Service engineers take this cover off to reach two condensing units and their pipes at the back of a cabinet 790 mm wide. It closes the rear between a floor deck at z 103 and a hood at z 1,051.7, both measured from the floor. It lies against flanges that have pilot holes for ST4.2 tapping screws at x ±374 from the centreline, at z 130, 570 and 1010. The units stand up to z 343 under a shelf at z 575, and their warm air must leave through this cover without letting fingers in. Yearly need: 400.

A flat sheet is enough here, because the flanges behind it hold it straight along both sides. I use 1.52 mm DC01, 790 x 946.6 mm, which leaves 1 mm free at the top and bottom so that it drops in without scraping the paint. It weighs about 8.3 kg, so one person can lift it off.

Six 4.8 mm holes give the 4.2 mm screws some play.

Warm air collects above the units and below the shelf, so the vents sit at z 290 to 510. There are two rows of forty slots, each 100 x 7 mm, about 55,000 mm² in all. Seven millimetres keeps fingers out. The 9 mm bars between the slots, and the 20 mm band between the rows, keep the sheet from going floppy there. The laser cuts the outline, holes and slots in one pass, and the edges are then broken by 0.25 mm for safe handling and sound powder coating.

CAD program (CadQuery, mm):

```python
"""Rear panel, drawn flat about its middle: y points up, y 0 is 577.4 above the floor, and z 0 is the outside face."""

from math import radians, tan
import cadquery as cq

SKIN = 1.52
HEAVY = 3.04
CLEAR = 4.8
BREAK = 0.25  # on the cut edges of the cabinet's panels
WIDTH = 790
DEPTH = 725
REAR = DEPTH - SKIN
CASTOR_Z = 100
PLINTH_Z = CASTOR_Z + HEAVY
SEAM_Z = 950
SEAM_SLOPE = 8
SCREW_X = 374
REAR_SCREWS = [(s * SCREW_X, z) for s in (-1, 1) for z in (130, 570, 1010)]


def seam(y):
    return SEAM_Z + y * tan(radians(SEAM_SLOPE))


middle = (seam(REAR) + PLINTH_Z) / 2

slots = (
    cq.Workplane("XY", origin=(0, 400 - middle, 0))
    .rarray(16, 120, 40, 2)
    .slot2D(100, 7, 90)
    .extrude(SKIN)
)

# The outline and slots are broken on both sides; round holes are left.
result = (
    cq.Workplane("XY")
    .rect(WIDTH, seam(REAR) - PLINTH_Z - 2)
    .extrude(SKIN)
    .edges("|Z")
    .fillet(2)
    .cut(slots)
    .faces("|Z")
    .edges()
    .chamfer(BREAK)
    .faces(">Z")
    .workplane(origin=(0, -middle, 0))
    .pushPoints(REAR_SCREWS)
    .hole(CLEAR)
)
```
